Two halves of a drone's domed canopy, 1.2 mm thick, meet with a 2.4 mm gap, and this piece joins and covers that gap on one side, from the rim up to a round crown of 43 mm radius. With the datum on the dome's axis at the rim, the outside starts at radius 185 mm, follows an arc of 500 mm radius centred at radius -315 mm for 32 degrees, then one of 128.6 mm centred on the axis 196.8 mm up. The canopy is lifted off by hand at every battery change, stands in sun, rain and spray, and takes 400 of these pieces a year.

The joint must hold both edges in line and keep water out, so the strip has an H section that takes an edge in each side. Its 2 mm web stands in the gap and leaves 0.2 mm to each edge. The grooves are 1.6 mm wide for a 1.2 mm wall, which gives the glue 0.2 mm on each face. They are 4 mm deep, and the lips are 1.2 mm thick. The strip is 10 mm wide in all.

An extruded H would have to be bent to two very different radii without closing its grooves. A mould that opens across the strip would form both grooves without slides, but it must span a curve of 143 by 320 mm, which 400 a year don't repay. Printed in nylon powder, the strip comes out in its final curve and needs no supports. It stops 0.2 mm short of the crown.

The part in CadQuery (millimetres):

```python
"""Seam strip. An H section that takes the edges of both halves, from the rim to the crown."""

import math
import cadquery as cq

FLOOR_D = 374
CANOPY_R, FLANK_R, FLANK_ANGLE, CANOPY_WALL = 185, 500, 32, 1.2
APEX_R = FLANK_R - (FLANK_R - CANOPY_R) / math.cos(math.radians(FLANK_ANGLE))
APEX_Z = (FLANK_R - APEX_R) * math.sin(math.radians(FLANK_ANGLE))  # centre of the upper arc
SEAM_W = 10
SEAM_WEB = 2
SEAM_LIP = 1.2
GLUE = 0.2
CROWN_D = 86


def dome(inset):
    """The canopy's body from the rim up, inset from its outside."""

    def flank(angle):
        a = math.radians(angle)
        r = FLANK_R - inset
        return CANOPY_R - FLANK_R + r * math.cos(a), r * math.sin(a)

    top_r = APEX_R - inset
    top_mid = math.radians((FLANK_ANGLE + 90) / 2)
    return (
        cq.Workplane("YZ")
        .moveTo(CANOPY_R - inset, 0)
        .threePointArc(flank(FLANK_ANGLE / 2), flank(FLANK_ANGLE))
        .threePointArc(
            (top_r * math.cos(top_mid), APEX_Z + top_r * math.sin(top_mid)),
            (0, APEX_Z + top_r),
        )
        .lineTo(0, 0)
        .close()
        .revolve(360, (0, 0, 0), (0, 1, 0))
    )


def skin(outer, inner):
    return dome(outer).cut(dome(inner))


groove = skin(-GLUE, CANOPY_WALL + GLUE).cut(
    cq.Workplane("XY").box(2 * FLOOR_D, SEAM_WEB, 2 * FLOOR_D)
)
strip = (
    skin(-GLUE - SEAM_LIP, CANOPY_WALL + GLUE + SEAM_LIP)
    .intersect(
        cq.Workplane("XY")
        .box(FLOOR_D, SEAM_W, 2 * FLOOR_D, centered=(False, True, True))
        .translate((CROWN_D / 2 + GLUE, 0, 0))
    )
    .cut(groove)
)

result = strip
```
